- Job: keep dust and splashed water out where a plastic cap closes a robot joint. The depot opens the cap for repairs and shuts it again.
- Datum: the housing's flat, machined rim, from 96 to 103.6 mm diameter.
- The cap's rim, 103 mm across, faces it at a distance of 2 mm. Posts inside the joint set that distance, so this part carries no position.
- A lip on the cap, 95.8 mm across, reaches through into the housing.
- Three M2 screws draw the cap down; the seal may push back with 200 N in all.
- It must not show beyond the cap's edge.
- Bare aluminium on one side, moulded plastic on the other, which may be a few tenths out of flat.
- 3,000 a year.

A 2 mm gap between a moulded cap and a machined rim needs something soft. Solid rubber squeezed by a third would push back with roughly 1 MPa, nearly 1 kN on this ring, far beyond the 200 N allowed. Closed-cell EPDM foam gives about 0.1 MPa. On π/4 × (102² − 95.8²) = 960 mm² that is some 95 N.

The ring is 3 mm thick and is squeezed to 2 mm. That leaves 1 mm of spring to follow a cap that isn't quite flat.

Its bore is 95.8 mm, the size of the cap's lip, so the lip centres it while the cap goes on. Its outside is 102 mm, which leaves 0.5 mm under the cap's edge all round. The band between is 3.1 mm wide.

A ring of 103 mm, flush with the cap, would stay flush only until the cap is drawn down. The lip stops the foam on the inside, so it swells outward: with a Poisson's ratio of about 0.3, a flush band 3.6 mm wide would swell by 0.3 × 1/3 × 3.6 = 0.4 mm and show beyond the cap's edge. The band of 3.1 mm swells by 0.3 mm, within the 0.5 mm left for it.

A flat ring needs only a steel-rule die and sheet foam, so the depot can fit a new one whenever it opens the cap.

CAD program (build123d, mm):

```python
"""Shoulder cap gasket. Closed-cell EPDM, squeezed by a third."""

from build123d import *

CAP_D, MOUTH_D = 103, 96  # the cap's rim, and the housing's mouth
CAP_PLAY = 0.2  # of the cap's lip in the mouth
GASKET_T = 3
GASKET_SWELL = 1  # room on the diameter: squeezed, the foam swells outward, and must not show beyond the cap

bore = MOUTH_D - CAP_PLAY
outside = CAP_D - GASKET_SWELL
width = GASKET_T

with BuildPart() as body:
    with BuildSketch():
        Circle(outside / 2)
        Circle(bore / 2, mode=Mode.SUBTRACT)
    extrude(amount=width)

result = body.part
```
